At the top of a stacker's outer mast, this pin carries a roller that the inner mast leans on with 18 kN toward the forks. From the outside face of the mast's web, which is 12 mm thick and has a 40 mm bore with three M6 threads on a 53 mm circle, the roller's inner ring (35 mm bore, 20 mm wide) lies between 18.8 and 38.8 mm inward and its 27 mm wide outer ring between 16.8 and 43.8 mm, and the inner mast's web slides past at 46 mm. The pin must go in from outside with the roller already in place, and its inner end must hold a 24 mm bronze pad, 10 mm long, on about 2 mm of shims, with 0.2 mm left to the sliding web; 120 pins are needed a year for indoor trucks.

Because the roller is already between the webs, the pin has to slip through both bores: 39.95 mm in the mast and 34.95 mm in the roller.

The roller's middle is about 18 mm from the web, so 18 kN gives 330 N m and 52 MPa at the 40 mm diameter. 42CrMo4 takes that easily. The bore is only 12 mm long, and there the mast's softer S355 decides: alone, its edges would bear about 490 MPa, well over its yield point of 355 MPa. So a 64 x 5 mm flange lies on the outside of the web and takes the tilting through the three screws. About the web's middle that is 440 N m, and the screw that pulls hardest carries about 6 kN, which a fully tightened M6 holds.

The seat is 24 mm long. Its end has a pocket of 24 mm diameter, 9 mm deep, so that the pad on 2 mm of shims stands out by 3 mm. There is no circlip groove, since nobody could reach it behind the sliding web. Retaining compound, of a grade that comes apart again, holds the roller's inner ring on the seat; the web, 2.2 mm past the roller, only keeps it from coming off. All diameters are turned from bar and the pin is blackened.

The part in CadQuery (millimetres):

```python
"""Head pin. z = 0 is the shoulder that the roller's inner ring stands on, 18.8 mm inward of the web's outside face; +z points inward."""

import cadquery as cq

SLIP = 0.05  # a running or slip-fit shaft is this much under its hole
CLEARANCE = {3: 3.4, 4: 4.5, 5: 5.5, 6: 6.6, 8: 9, 10: 11, 12: 13.5, 16: 17.5}
OUTER_X = 390
INNER_X = 344
ROLLER_BORE = 35
SEAT_L = 24
THRUST_D, THRUST_L, THRUST_OUT, THRUST_SHIM, SIDE_PLAY = 24, 10, 3, 2, 0.2  # a pad in the pin's end bears on the sliding web; 0.5 to 3.5 of shims under it set the play
HEAD_PIN_D, HEAD_PIN_FLANGE, HEAD_PIN_PCD = 40, (64, 5), 53


def flanged(length):
    """A bolted pin, which slips into its roller in place."""
    d, t = HEAD_PIN_FLANGE
    flange = cq.Workplane("XY", origin=(0, 0, -length - t)).circle(d / 2).extrude(t).faces("<Z").edges().chamfer(1)
    shank = cq.Workplane("XY", origin=(0, 0, -length)).circle((HEAD_PIN_D - SLIP) / 2).extrude(length).faces(">Z").edges().chamfer(0.6)
    return flange.union(shank).union(seat(ROLLER_BORE - SLIP))


def seat(d):
    """From the shoulder to the end."""
    return cq.Workplane("XY").circle(d / 2).extrude(SEAT_L).faces(">Z").edges().chamfer(0.6)


TO_WEB, THRUST_POCKET = SEAT_L + THRUST_OUT + SIDE_PLAY, THRUST_L + THRUST_SHIM - THRUST_OUT
HEAD_BEARING_X = INNER_X + TO_WEB
HEAD_PIN_L = OUTER_X - HEAD_BEARING_X

thrust_pocket = cq.Workplane("XY", origin=(0, 0, SEAT_L)).circle(THRUST_D / 2).extrude(-THRUST_POCKET)
bolt_holes = (
    cq.Workplane("XY", origin=(0, 0, -HEAD_PIN_L))
    .polarArray(HEAD_PIN_PCD / 2, 90, 360, 3)
    .circle(CLEARANCE[6] / 2)
    .extrude(-HEAD_PIN_FLANGE[1])
)

result = flanged(HEAD_PIN_L).cut(thrust_pocket).cut(bolt_holes)
```
